Engine hatch for a small workboat: please design its top sheet. One person lifts it by hand and may also stand on it, wet, with 1,000 N on one foot. Ten a year.

Zero is the coaming's top, at the front face of the cockpit bulkhead, on the centreline; y runs aft. The side coamings lie 530 to 590 out, and the aft one from y = 1,590 to 1,650. Separate 3 mm side plates close the hatch at 547 out. Cross ribs are welded below at y = 470, 850 and 1,230.

Two flush grips near the front, 390 either side, each need a 100 × 30 slot and two M4 screws 124 apart. Hinge lugs are welded to the back, and a gas strut's lug beneath, on the port side, at 490 out, y = 1,430. Rain and spray must run off.

Lifting by hand asks for thin sheet, standing on it for stiffness. I use 3 mm 5052-H32, about 16 kg for this piece. A foot between ribs bends a strip about as wide as the span: P·L/8 over L × 3² / 6 gives 83 MPa at any span.

Top, front and back are one folded sheet, 1,094 wide, so no seam crosses it. The level part drains over its sides. The back turns down 80 mm onto the aft coaming. The front 420 mm slopes down by 35 and ends in a 45 mm lip, 10 mm ahead of the bulkhead, so water drips outside the engine bay.

A plain lip is too weak to step on. It spans 1,060 between the coamings, and with 100 mm of the sheet behind it has a section modulus of about 1,730 mm³: 1,000 × 1,060 / 4 over that gives 153 MPa, where 5052-H32 may yield at 160. So the lip's foot turns 25 mm ahead, which raises the modulus to about 4,550 mm³ and brings the stress down to about 58 MPa. Water drips off the foot's edge, 35 mm ahead of the bulkhead.

The sheet is punched and embossed flat, then bent. The tread ribs are 1.5 mm high and set at alternating 45°, so they grip in every direction. Embossing lets me leave them out where the grips sit and where the strut's lug is welded.

The model, in CadQuery:

```python
"""Hatch top. x runs to port; y starts 1,150 ahead of the brief's zero, and z 930 below it."""

from math import atan2, cos, degrees, dist, radians, sin
import cadquery as cq

THIN = 3
THIN_BEND = 4
CLEAR = {3: 3.4, 4: 4.5, 5: 5.5, 6: 6.6, 8: 9, 10: 11, 12: 13.5}
DECK = 900
TRUNK_HALF = 530
COAMING = (60, 30, 3)
COAMING_TOP = DECK + COAMING[1]
TREAD, TREAD_HEIGHT, TREAD_PITCH = (36, 7), 1.5, 68
HATCH_HALF, HATCH_FRONT, HATCH_CREASE, HATCH_BACK, HATCH_TOP, HATCH_BROW = 550, 1140, 1560, 2800, 1010, 975
HATCH_TOE = 25  # the lip's foot, turned ahead so that the front edge bears a man; it lies on the coamings
HATCH_PATH = [(HATCH_BACK, COAMING_TOP), (HATCH_BACK, HATCH_TOP), (HATCH_CREASE, HATCH_TOP), (HATCH_FRONT, HATCH_BROW),
              (HATCH_FRONT, COAMING_TOP + THIN), (HATCH_FRONT - HATCH_TOE, COAMING_TOP + THIN)]
HATCH_SLOPE = degrees(atan2(HATCH_TOP - HATCH_BROW, HATCH_CREASE - HATCH_FRONT))
GRIP_X, GRIP_ALONG, GRIP_SLOT, GRIP_SCREWS = 390, 290, (100, 30), 124
HATCH_HINGE = (2835, 960)
STRUT_HEAD = (2580, HATCH_TOP - THIN - (HATCH_HINGE[1] - DECK))
STRUT_X = TRUNK_HALF - 20


def polar(radius, angle, centre=(0, 0)):
    return centre[0] + radius * cos(radians(angle)), centre[1] + radius * sin(radians(angle))


def heading(a, b):
    return degrees(atan2(b[1] - a[1], b[0] - a[0]))


def turn_at(a, b, c):
    """Degrees by which the path a, b, c turns to the left at b."""
    return (heading(b, c) - heading(a, b) + 180) % 360 - 180


def inset(path, by):
    """The path moved to its left."""
    turns = [0, *(turn_at(*three) for three in zip(path, path[1:], path[2:])), 0]
    ways = [heading(*path[:2]), *(heading(a, b) for a, b in zip(path, path[1:]))]
    return [polar(by / cos(radians(turn / 2)), way + turn / 2 + 90, point) for point, way, turn in zip(path, ways, turns)]


def folded(path, thickness, radius, half_width):
    """A folded sheet along x, whose metal lies to the left of the path."""
    near, far = path, inset(path, thickness)
    inner, outer = [], []
    for before, point, after, opposite in zip(near, near[1:], near[2:], far[1:]):
        left = turn_at(before, point, after) > 0
        inner.append(opposite if left else point)
        outer.append(point if left else opposite)

    def along(corners):
        return lambda edge: any(dist((edge.Center().y, edge.Center().z), corner) < 0.01 for corner in corners)

    return (
        cq.Workplane("YZ")
        .polyline(near + far[::-1])
        .close()
        .extrude(half_width, both=True)
        .edges("|X")
        .filter(along(outer))
        .fillet(radius + thickness)
        .edges("|X")
        .filter(along(inner))
        .fillet(radius)
    )


def tread():
    """A rib of the tread pattern, standing on z = 0."""
    return (
        cq.Workplane("XY")
        .rect(TREAD[0] + 2 * TREAD_HEIGHT, TREAD[1] + 2 * TREAD_HEIGHT)
        .workplane(offset=TREAD_HEIGHT)
        .rect(*TREAD)
        .loft(ruled=True)
        .val()
    )


def tread_field(x_from, x_to, y_from, y_to, free=()):
    """(x, y, angle) of each rib in a field, but for the rectangles (x from, x to, y from, y to) that stay flat."""
    across, along = int((x_to - x_from) // TREAD_PITCH), int((y_to - y_from) // TREAD_PITCH)
    grid = [((x_from + x_to + (2 * i + 1 - across) * TREAD_PITCH) / 2, (y_from + y_to + (2 * j + 1 - along) * TREAD_PITCH) / 2,
          45 if (i + j) % 2 else -45) for i in range(across) for j in range(along)]
    reach = TREAD[0] * 0.75
    return [(x, y, angle) for x, y, angle in grid if not any(a - reach < x < b + reach and c - reach < y < d + reach for a, b, c, d in free)]


def ribs(field, plane, z=0):
    rib = tread()
    return [rib.moved(plane.location * cq.Location((x, y, z), (0, 0, 1), angle)) for x, y, angle in field]


HATCH_FLAT = cq.Plane((0, 0, HATCH_TOP), (1, 0, 0), (0, 0, 1))
HATCH_RAMP = cq.Plane((0, HATCH_FRONT, HATCH_BROW), (1, 0, 0), (0, -sin(radians(HATCH_SLOPE)), cos(radians(HATCH_SLOPE))))
GRIPS = [(side * GRIP_X, GRIP_ALONG) for side in (-1, 1)]
FLAT_FIELD = tread_field(30 - HATCH_HALF, HATCH_HALF - 30, HATCH_CREASE + 25, HATCH_BACK - 30,
      [(STRUT_X - 30, STRUT_X, STRUT_HEAD[0] - 30, STRUT_HEAD[0] + 30)])
RAMP_FIELD = tread_field(30 - HATCH_HALF, HATCH_HALF - 30, 35, HATCH_CREASE - HATCH_FRONT - 30, [(x - 75, x + 75, y - 22, y + 22) for x, y in GRIPS])

hatch = folded(HATCH_PATH, THIN, THIN_BEND, HATCH_HALF - THIN)

grip_openings = (
    cq.Workplane(HATCH_RAMP)
    .pushPoints(GRIPS)
    .slot2D(*GRIP_SLOT)
    .pushPoints([(x + side * GRIP_SCREWS / 2, y) for x, y in GRIPS for side in (-1, 1)])
    .circle(CLEAR[4] / 2)
    .extrude(-THIN)
)
hatch = hatch.cut(grip_openings)

# embossed
raised = ribs(FLAT_FIELD, HATCH_FLAT) + ribs(RAMP_FIELD, HATCH_RAMP)
hollows = ribs(FLAT_FIELD, HATCH_FLAT, -THIN) + ribs(RAMP_FIELD, HATCH_RAMP, -THIN)
hatch = hatch.union(cq.Compound.makeCompound(raised)).cut(cq.Compound.makeCompound(hollows))

result = hatch
```
